Coolant mist settles on top of a robot's valve box, and the box's lid comes off for service several times a year. We need the seal under that lid.

- The box's top is a flat steel frame, 260 by 270 mm outside, with a window of 214 by 224 mm.
- The lid is 1.5 mm steel sheet, 244 by 254 mm, centred over the window, with 8 mm corner radii.
- Eight M4 screws pass through the seal: at the corners of a rectangle 228 by 238 mm and at the middle of each side.
- The seal must stay in one piece when the lid is lifted, and mustn't narrow the window.
- It meets water-based coolant, oil and workshop temperatures.
- Volume: 200 a year.

Oil rules out natural rubber, so the seal is nitrile, as soft closed-cell sponge. At 200 a year a knife plotter cuts it straight from the drawing, with no die to pay for.

It is one closed frame, 244 by 254 mm outside and 214 by 224 mm inside. The band is therefore 15 mm wide all round, covers the lid's whole overlap and leaves the window free. The 4.5 mm holes sit 8 mm from the outer edge, with about 5 mm of sponge on either side. So little sponge could tear when the lid is lifted, so the frame is stuck to the lid and comes off with it.

The sponge is 3 mm thick. A solid sheet of 1.5 mm, squeezed to 1.2 mm, wouldn't seal between the screws. At that 20% solid nitrile pushes back with some 0.8 N/mm², or 12 N on each millimetre of the band's length. Over the 119 mm between screws that would bow the 1.5 mm lid by about 3.5 mm, reckoned on a strip 30 mm wide and held at both ends. So midway the rubber would hardly be squeezed, and coolant would creep in.

The screws go down until the sponge is 2 mm thick. Nothing stops them there, so each gets one and a half turns after its head touches the lid, about 1 mm at the M4 pitch of 0.7 mm, and medium thread locker to hold it. The sponge then pushes back with about 0.05 N/mm², which bows the lid by some 0.2 mm and leaves about 0.8 mm of squeeze midway. Such sponge often contains PVC, so it is cut by knife and not by laser.

The part in build123d (millimetres):

```python
"""Lid gasket."""

import math
from dataclasses import dataclass
from build123d import *

UP = (0, 0, 1)
LEFT = (0, 1, 0)
RIGHT = (0, -1, 0)
FRONT = (1, 0, 0)
GASKET = 3  # soft closed-cell nitrile sponge, which the screws squeeze to 2
PITCHES = {3: 0.5, 4: 0.7, 5: 0.8, 6: 1, 8: 1.25, 10: 1.5, 12: 1.75, 16: 2, 25: 1.5, 32: 1.5}  # the last two are conduit threads
CLEARANCE = {3: 3.4, 4: 4.5, 5: 5.5, 6: 6.6, 8: 9, 10: 11, 12: 13.5, 16: 18}
COUNTERBORE = {4: 8, 5: 10, 6: 11, 8: 15, 10: 18, 12: 20, 16: 32}


def on(way, x=0, y=0, z=0, side=None):
    """The plane through a point that looks the given way."""
    return Plane((x, y, z), x_dir=side or (LEFT if way[0] else FRONT), z_dir=way)


def corners(length, width):
    return tuple((u * length / 2, v * width / 2) for u, v in ((1, 1), (-1, 1), (-1, -1), (1, -1)))


def outline(*points):
    """A polygon; a third number rounds that corner."""
    with BuildSketch() as sketch:
        Polygon(*[p[:2] for p in points], align=None)
        for u, v, radius in (p for p in points if len(p) > 2):
            fillet(sketch.vertices().sort_by_distance((u, v, 0))[0], radius)
    return sketch.sketch


def centred(length, width, radius=0):
    return outline(*((u, v, radius) if radius else (u, v) for u, v in corners(length, width)))


def spun(*points, at=Plane.XY):
    """A half section of (radius, z) points, revolved about the normal of a plane."""
    with BuildPart() as part:
        revolve(Plane.XZ * outline(*points), Axis.Z)
    return part.part.moved(at.location)


@dataclass(frozen=True)
class Holes:
    """Like holes under a face. kind: drill, ream or tap. sunk: height of the head's counterbore over the face."""

    face: Plane
    spots: tuple
    d: float
    depth: float
    kind: str = "drill"
    through: bool = True
    sink: float = 0
    sunk: float = 0
    above: float = 0  # how far cast or curved metal may stand over the face
    run_on: float = 1  # how far the drill goes past the reamer in a blind hole
    tip: float = 140  # the angle of the drill's point

    @property
    def drilled(self):
        """Diameter and full depth of the drill."""
        if self.kind == "tap":
            return round(self.d - PITCHES[self.d] + 0.01, 1), self.depth + 2.5 * PITCHES[self.d] * (not self.through)
        return self.d - 0.2 * (self.kind == "ream"), self.depth + self.run_on * (self.kind == "ream" and not self.through)

    def places(self):
        return [self.face.location * Pos(u, v) for u, v in self.spots]

    def tools(self):
        top, r, (core, deep) = self.sunk or self.above, self.d / 2, self.drilled
        mouth = [(self.sink / 2, top), (self.sink / 2, 0), (r, 0)] if self.sunk else [(r, top)]
        run_on = [(core / 2, -self.depth), (core / 2, -deep)] if deep > self.depth else []
        tip = 0 if self.through else core / 2 / math.tan(math.radians(self.tip / 2))
        tool = spun((0, top), *mouth, (r, -self.depth), *run_on, (0, -deep - tip))
        return [tool.moved(place) for place in self.places()]

    def threads(self):
        ends = [(tuple(p.position), tuple((p * Pos(0, 0, -self.depth)).position)) for p in self.places()]
        return [{"male": False, "d": self.d, "pitch": PITCHES[self.d], "from": a, "to": b} for a, b in ends]


def clear(seat, spots, m, grip, sunk=0):
    """Clearance holes under the face on which the heads bear."""
    return Holes(seat, spots, CLEARANCE[m], grip, sink=COUNTERBORE[m] if sunk else 0, sunk=sunk)


def machine(*cuts):
    """Takes these features out of the piece that is being built."""
    for cut in cuts:
        add(cut.tools(), mode=Mode.SUBTRACT)


def fold(place, folds, t, r):
    """Adds bends and legs to the panel at this place in the piece that is being built."""
    for f in folds:
        edge = place * f.root() * Plane.YZ.location * outline((-f.width / 2, 0), (f.width / 2, 0), (f.width / 2, t), (-f.width / 2, t))
        hinge = Axis((0, 0, r + t) if f.up else (0, 0, -r), RIGHT if f.up else LEFT).located(place * f.root())
        revolve(edge, hinge, 90)
        panel = place * f.panel(t, r)
        extrude(panel * outline((0, -f.width / 2), (f.leg, -f.width / 2), (f.leg, f.width / 2), (0, f.width / 2)), t)
        fold(panel, f.folds, t, r)


BOX_LID, BOX_WINDOW = (244, 254), (214, 224)
BOX_LID_SPOTS = tuple((u * (BOX_LID[0] - 16) / 2, v * (BOX_LID[1] - 16) / 2) for u in (-1, 0, 1) for v in (-1, 0, 1) if u or v)


def frame_outline(outside, window, radius):
    with BuildSketch() as frame:
        add(centred(*outside[:2], radius))
        add(centred(*window, 6), mode=Mode.SUBTRACT)
    return frame.sketch


LID_GASKET_HOLES = clear(on(UP, z=GASKET), BOX_LID_SPOTS, 4, GASKET)


def lid_gasket_outline():
    return frame_outline(BOX_LID, BOX_WINDOW, 8)


panel = Plane.XY
sketch = lid_gasket_outline()
t = GASKET
r = 0
folds = ()
cuts = (LID_GASKET_HOLES,)

with BuildPart() as sheet:
    extrude(panel * sketch, t)
    fold(panel.location, folds, t, r)
    machine(*cuts)

result = sheet.part
```
